This wrist housing swings a robot's head ±120°; 1,000 a year. Datum: wrist centre, x forward, y left.

- Rear reducer: output 126 across, face x −345, eight M10 screws on 104.
- Seal carrier 62 × 21 ahead of that face; seal sleeve, bore 146, x −338 to −318.
- Head: y ±103, 200 across. Right, its reducer's face is at y −105, with a 56 bore and twelve M10 threads on 78. Left, a trunnion of 113.75 seats at y 124, eighteen M8 on 136.
- Two bearing cartridges, 56 across, along y at x −280 and −216, seats y −118, each with two M6, 78 apart vertically.
- Shaft bearing 32 × 9 on x, from −185.
- Belt cover face y −128, ten M6. Two belt rollers stand on the same face, each on an M8 screw: x −86, z 31.4 and x −146, z 35.
- Centring ring, 96 across and 4 thick, under the heads of the right reducer's screws.
- Neck behind the fork: its nose ends at x −320, and the heads of its sixteen M10 screws, on 218, must slide forward to x −320 too.
- Two stop buffers on the head, 30 across, at its x 137, from z ±88 to ±113. They land on the fork at ±121.5°.
- Two zeroing gauges, M10: one along x at y 0, z −111, seat x −309; one along y at x −92, z 0, seat y 130.
- Two M10 × 12 screws from above, at x −250 and −186, y −96, seats z 76.

Mitre gears inside run in grease and need an access hole. The load is 150 kg at x 210, doubled in hard stops, with 1,500 N m about either axis. It hangs at the arm's end, in wet clay.

Every kilogram here loads the whole arm, so the fork is A356. It is sand-cast with one core, which forms the closed gear room. The core's prints leave through the shaft bore, the access hole and both cartridge bores, so they need no extra openings.

In a hard stop the load puts 2 × 150 × 9.81 × 0.555 = 1.6 kN m on the rear face. The 1,500 N m about the head's axis bends it too, so the worst moment is 3.1 kN m. On eight screws at 104 mm that is 4 × 3,130 / (8 × 0.104) = 15 kN in the worst one. An M10 of grade 8.8 is tightened to some 28 kN, so the face stays shut, and the threads are 21 mm deep to suit aluminium.

Both cheeks grow out of the gear room. The left is 32 mm thick and has the trunnion's seat let into it. The right is 23 mm, and 9 mm under the reducer's screw ring, where the recess leaves room for screw heads below the belts. The gap between the cheeks is 213 mm for a head of 206.

The seats for cartridges, carrier, bearing and reducers are machined, so the gears' axes meet.

The model, in FreeCAD:

```python
"""Fork."""

import math
import FreeCAD as App
import Part
from FreeCAD import Vector


def polar(r, angle, at=(0, 0)):
    return at[0] + r * math.cos(math.radians(angle)), at[1] + r * math.sin(math.radians(angle))


def ring(d, count, start=0, at=(0, 0)):
    return [polar(d / 2, start + 360 * k / count, at) for k in range(count)]


def oblong(u0, u1, v0, v1, r=0):
    return [(u0, v0, r), (u1, v0, r), (u1, v1, r), (u0, v1, r)]


def grid(us, vs):
    return [(u, v) for u in us for v in vs]


def both_sides(half):
    """An outline from its half on the +v side."""
    return [*half, *((p[0], -p[1], *p[2:]) for p in half[::-1] if p[1])]


TRAVEL = {"A1": (-185, 185), "A2": (-40, 93), "A3": (-210, 58), "A4": (-350, 350), "A5": (-120, 120), "A6": (-350, 350)}
STOCK = 4
DRAFT = 1.5
BEARING_FIT = 0.012
SLIP = 0.06
PITCH = {3: 0.5, 4: 0.7, 5: 0.8, 6: 1, 8: 1.25, 10: 1.5, 12: 1.75, 16: 2, 18: 1.5, 20: 2.5, 24: 3}
CENTRE = [(0, 0)]
WR_OUTPUT = 126
WR_INPUT = 56
WR_FACE = 27
WR_THROUGH = ring(104, 8)
WR_TAPPED = ring(78, 12, 7.5)
OVERRUN = 1.5
GAUGE_REACH = 36
NOTCH_H = 10
GAUGE_RISE = GAUGE_REACH + NOTCH_H
NECK_RING = -355
NECK_NOSE = -320
NECK_D = 238
A4_MOUNT = -372
CHEEK = 105
CHEEK_LEFT = 138
CHEEK_RIGHT = -128
CHEEK_R = 100
CROTCH = -170
A4_FACE = A4_MOUNT + WR_FACE
APEX = {"A5": -280, "A6": -216}  # where the mitre pairs meet
MITRE_BACK = 44
CARTRIDGE_D = 56
LONG_SEAT = 118
SHORT_SEAT = 84
CARTRIDGE_SPAN = 78
CARRIER_D = 62
TRUNNION_PILOT = 114
TRUNNION_SEAT = 124
TRUNNION_SCREWS = ring(136, 18, 10)
FORK_CAP = (-272, 0)
FORK_CAP_FACE = 88
CHEEK_SEAT = -114
BELT_CASE = both_sides([(CHEEK_R, CHEEK_R, CHEEK_R), (-110, CHEEK_R, 400), (-330, 74, 62), (-333, 0, 200)])
BELT_COVER_SCREWS = [(x, side * z) for side in (-1, 1) for x, z in ((78, 45), (0, 90), (-110, 89), (-210, 78), (-290, 66))]
A4_GAUGE = (0, -111)
A5_GAUGE = (-92, 0)
A4_GAUGE_FACE = NECK_RING + GAUGE_RISE
A5_GAUGE_FACE = SHORT_SEAT + GAUGE_RISE
A5_BUFFER_SEAT = 88
A5_BUFFER_L = 25
CHEEK_INSIDE = CHEEK + 3
SEAL_SLEEVE_BORE = 146
CHEEK_SCREWS = grid((-250, -186), [-96])
ROLLER_THROW = 4
ROLLERS = {"A5": (-90, 31.4), "A6": (-142, 35)}
ROLLER_STUDS = {axis: (x + way * ROLLER_THROW, z) for way, (axis, (x, z)) in zip((1, -1), ROLLERS.items())}


def cartridge_holes(at=(0, 0)):
    return ring(CARTRIDGE_SPAN, 2, 90, at)


def fork_cuts():
    return [
        slab("Y", oblong(-352, 114, -114, 114, 12), CHEEK_RIGHT - 6, CHEEK_RIGHT),
        slab("Y", oblong(APEX["A5"] - 32, APEX["A6"] + 36, -52, 52, 24), CHEEK_RIGHT, -LONG_SEAT),
        *(seat("Y", CARTRIDGE_D, -LONG_SEAT, -80, (x, 0), lead=1) for x in APEX.values()),
        *tapped("Y", 6, -LONG_SEAT, 12 - LONG_SEAT, [p for x in APEX.values() for p in cartridge_holes((x, 0))]),
        seat("Y", 98, CHEEK_RIGHT, CHEEK_SEAT),
        seat("Y", WR_INPUT, CHEEK_SEAT, 8 - CHEEK, lead=0.5),
        *rods("Y", 11, CHEEK_SEAT, 8 - CHEEK, WR_TAPPED),
        *tapped("Y", 6, CHEEK_RIGHT, CHEEK_RIGHT + 14, BELT_COVER_SCREWS),
        *tapped("Y", 8, CHEEK_RIGHT, CHEEK_RIGHT + 15, list(ROLLER_STUDS.values())),
        seat("Y", 160, CHEEK_LEFT + 3, TRUNNION_SEAT),
        seat("Y", TRUNNION_PILOT, TRUNNION_SEAT, CHEEK - 1, lead=1),
        *tapped("Y", 8, TRUNNION_SEAT, CHEEK, TRUNNION_SCREWS, True),
        seat("Y", 78, 104, FORK_CAP_FACE, FORK_CAP),
        seat("Y", 60, FORK_CAP_FACE, FORK_CAP_FACE - 14, FORK_CAP, lead=1),
        seat("X", 170, A4_FACE - 8, A4_FACE - 2.5),
        seat("X", NECK_D, A4_FACE - 2.5, NECK_NOSE + 2, keep=SEAL_SLEEVE_BORE - SLIP),  # room for every neck screw to slide back flush, and for a key on its head
        seat("X", WR_OUTPUT, A4_FACE - 2.5, A4_FACE, lead=0.5),
        seat("X", CARRIER_D, A4_FACE, APEX["A5"] - MITRE_BACK, lead=1),
        seat("X", 57, APEX["A5"] - MITRE_BACK, APEX["A5"] - 26),
        *tapped("X", 10, A4_FACE, A4_FACE + 21, WR_THROUGH),
        seat("X", 44, CROTCH + 4, CROTCH - 1),
        seat("X", 32 - BEARING_FIT, CROTCH - 1, CROTCH - 15, lead=0.5),
        *rods("X", 24, CROTCH - 15, CROTCH - 20),
        *(slab("Z", oblong(-122, 122, -CHEEK, 30 - CHEEK, 12), way * (CHEEK_R + 1), -way) for way in (1, -1)),
        *(seat("Z", 26, 96, 76, at) for at in CHEEK_SCREWS),
        *tapped("Z", 10, 76, 61, CHEEK_SCREWS),
        seat("Y", 28, CHEEK_LEFT + 3, A5_GAUGE_FACE, A5_GAUGE),
        *tapped("Y", 10, A5_GAUGE_FACE, CHEEK, [A5_GAUGE], True),
        slab("Z", oblong(A4_GAUGE_FACE, A4_GAUGE_FACE + 24, -24, 24, 7), A4_GAUGE[1] - 14, A4_GAUGE[1] + 11),
        *tapped("X", 10, NECK_NOSE, A4_GAUGE_FACE + STOCK, [A4_GAUGE], True),
    ]


def spot(axis, at, height):
    u, v = at[0], at[1]
    return Vector(*{"X": (height, u, v), "Y": (u, height, v), "Z": (u, v, height)}[axis])


def corners(outline):
    """Each corner with its radius, the directions back and on from it, and half the angle between them."""
    found = []
    for k, corner in enumerate(outline):
        before, after = outline[k - 1], outline[(k + 1) % len(outline)]
        p = Vector(corner[0], corner[1], 0)
        back = (Vector(before[0], before[1], 0) - p).normalize()
        on = (Vector(after[0], after[1], 0) - p).normalize()
        half = math.acos(max(-1, min(1, back.dot(on)))) / 2
        found.append((p, corner[2] if len(corner) > 2 else 0, back, on, half))
    return found


def bends(outline):
    """The arcs that round the corners: start, middle and end."""
    arcs = []
    for p, r, back, on, half in corners(outline):
        if r:
            inward = (back + on).normalize()
            centre = p + inward * (r / math.sin(half))
            reach = r / math.tan(half)
            arcs.append((p + back * reach, centre - inward * r, p + on * reach))
        else:
            arcs.append((p, p, p))
    return arcs


def narrowed(outline, inset):
    """The outline moved inwards, with its arcs about the same centres."""
    winding = sum(a[0] * b[1] - b[0] * a[1] for a, b in zip(outline, outline[1:] + outline[:1]))
    moved = []
    for p, r, back, on, half in corners(outline):
        step = inset if on.cross(back).z * winding > 0 else -inset
        q = p + (back + on).normalize() * (step / math.sin(half))
        moved.append((q.x, q.y, max(r - step, 0)))
    return moved


def shape(outline, place):
    """A wire from corners (u, v) or (u, v, radius), each point put in space by place."""
    arcs, edges = bends(outline), []
    for (start, middle, end), following in zip(arcs, arcs[1:] + arcs[:1]):
        if (end - start).Length > 1e-6:
            edges.append(Part.Arc(place(start), place(middle), place(end)).toShape())
        if (following[0] - end).Length > 1e-6:
            edges.append(Part.LineSegment(place(end), place(following[0])).toShape())
    return Part.Wire(edges)


def slab(axis, outline, start, end, draft=0, edge=0):
    """Extrudes an outline; it narrows by the draft towards its end, whose edges are rounded."""
    base = shape(outline, lambda p: spot(axis, p, start))
    if draft:
        tip = narrowed(outline, abs(end - start) * math.tan(math.radians(draft)))
        return Part.makeLoft([base, shape(tip, lambda p: spot(axis, p, end))], True, True)
    way = spot(axis, (0, 0), end - start)
    solid = Part.Face(base).extrude(way)
    if edge:
        end_face = max(solid.Faces, key=lambda face: face.CenterOfMass.dot(way))
        solid = solid.makeFillet(edge, end_face.Edges)
    return solid


def spun(axis, outline, at=(0, 0)):
    """Revolves a closed outline of (diameter, height) or (diameter, height, radius)."""
    half = [(p[0] / 2, *p[1:]) for p in outline]
    profile = Part.Face(shape(half, lambda p: spot(axis, (at[0] - p.x, at[1]), p.y)))
    solid = profile.revolve(spot(axis, at, 0), spot(axis, (0, 0), 1), 360)
    if solid.Volume < 0:
        solid.reverse()
    return solid


def rods(axis, d, start, end, at=CENTRE):
    """A cylinder at each place."""
    way = spot(axis, (0, 0), end - start)
    return [Part.makeCylinder(d / 2, abs(end - start), spot(axis, p, start), way) for p in at]


def seat(axis, d, top, floor, at=(0, 0), keep=0, lead=0):
    """A turned or bored seat; keep: a spigot left standing."""
    way = math.copysign(1, floor - top)
    mouth = [(d + 2 * lead, top), (d, top + way * lead)] if lead else [(d, top)]
    return spun(axis, [(keep, top), *mouth, (d, floor), (keep, floor)], at)


def tapped(axis, d, top, floor, at, through=False):
    """Tapped holes; a blind one has its core drilled two pitches deeper."""
    room = rods(axis, d, top, floor, at)
    if not through:
        way = math.copysign(1, floor - top)
        room += rods(axis, d - PITCH[d], floor, floor + way * 2 * PITCH[d], at)
    return room


def parted(plan):
    """A plan drawn up and down from the parting at z = 0."""
    upper, lower = (slab("Z", plan, 0, z, draft=1.2) for z in (CHEEK_R + 2, -CHEEK_R - 2))
    return upper.fuse(lower).removeSplitter()


def fork_outside():
    right, root = CHEEK_RIGHT - 5, NECK_NOSE - 1
    plan = [
        (root, 99), (-236, 97, 70), (-150, CHEEK_LEFT + 2, 150), (110, CHEEK_LEFT + 2), (110, CHEEK_INSIDE), (-114, CHEEK_INSIDE, 70), (CROTCH + 2, 44, 30),
        (CROTCH + 2, -44, 20), (-128, 5 - CHEEK, 20), (110, 5 - CHEEK), (110, right), (-345, right), (-345, -CHEEK),
        (root, -CHEEK, 0.01)]  # the draft opens this inner corner into a cone

    envelope = slab("Y", both_sides([(CHEEK_R, CHEEK_R, CHEEK_R), (-100, CHEEK_R, 300), (-176, 88, 200), (-345, 88)]), -60, CHEEK_LEFT + 2, edge=9)
    envelope = envelope.common(spun("X", [(0, -345), (194, -345), (194, -296, 40), (226, -236, 100), (350, -120), (350, 120), (0, 120)]))
    envelope = envelope.fuse(slab("Y", BELT_CASE, -40, right)).removeSplitter()

    collar = spun("X", [(0, -330), (196, -330), (196, -302, 4), (170, -286), (0, -286)])
    collar = collar.common(parted(oblong(root - 2, -280, -110, 110)))

    spigot = rods("X", SEAL_SLEEVE_BORE + 8, A4_FACE - 10, NECK_NOSE + 4)[0]
    spigot = spigot.common(parted(oblong(A4_FACE - 7, -280, -110, 110)))

    casting = parted(plan).common(envelope).removeSplitter()
    casting = casting.fuse([collar, spigot]).removeSplitter()
    for boss in (
        slab("Z", oblong(NECK_NOSE + 3, A4_GAUGE_FACE + STOCK, -14, 14, 4), -80, A4_GAUGE[1] - 13, draft=DRAFT),  # ear for the A4 gauge
        slab("Y", [(-284, 72), (-284, 80.5), (-202, 91), (-202, 72)], -80, -62),  # pad for the rating plate
        slab("Z", oblong(47, 67, CHEEK_INSIDE + 3, CHEEK_INSIDE + 17, 3), 66, 92, draft=DRAFT),  # pointer at the cheek's edge
    ):
        casting = casting.fuse(boss).removeSplitter()
    for way in (1, -1):  # hollows in the crotch, where the head's buffers land
        scoop = rods("X", 2 * CHEEK_R - 2, 100, 260, [(0, way * (CHEEK_R - 2 - A5_BUFFER_SEAT - A5_BUFFER_L))])[0]
        scoop.rotate(Vector(0, 0, 0), Vector(0, 1, 0), way * (TRAVEL["A5"][1] + OVERRUN))
        casting = casting.cut(scoop).removeSplitter()
    return casting


def fork_core():
    """The gear room, which runs into the roots of the cheeks; prints pass the shaft bore, the access hole and both cartridge bores."""
    front = APEX["A6"] + 29
    core = slab("X", both_sides([(70, 72, 66), (-30, 72, 40), (-90, 54, 12)]), front, APEX["A5"] - 30, edge=10)
    for room in (
        slab("Z", [(-232, 82, 20), (-146, 124, 6), (-138, 104, 6), (front - 2, 46), (front - 2, -44), (-156, -92, 6), (-160, -108, 6), (-176, -108, 4), (-182, -84), (-232, -84)], -48, 48),
        spun("X", [(0, -300), (50, -300), (50, -390), (0, -394)]),
        spun("Y", [(0, 0), (52, 0), (52, 140), (0, 144)], FORK_CAP),
        *(spun("Y", [(0, 0), (50, 0), (50, -170), (0, -174)], (x, 0)) for x in APEX.values()),
    ):
        core = core.fuse(room).removeSplitter()
    return core


work = fork_outside().cut(fork_core()).removeSplitter()
work = work.cut(fork_cuts()).removeSplitter()

result = work
Part.show(result)
```
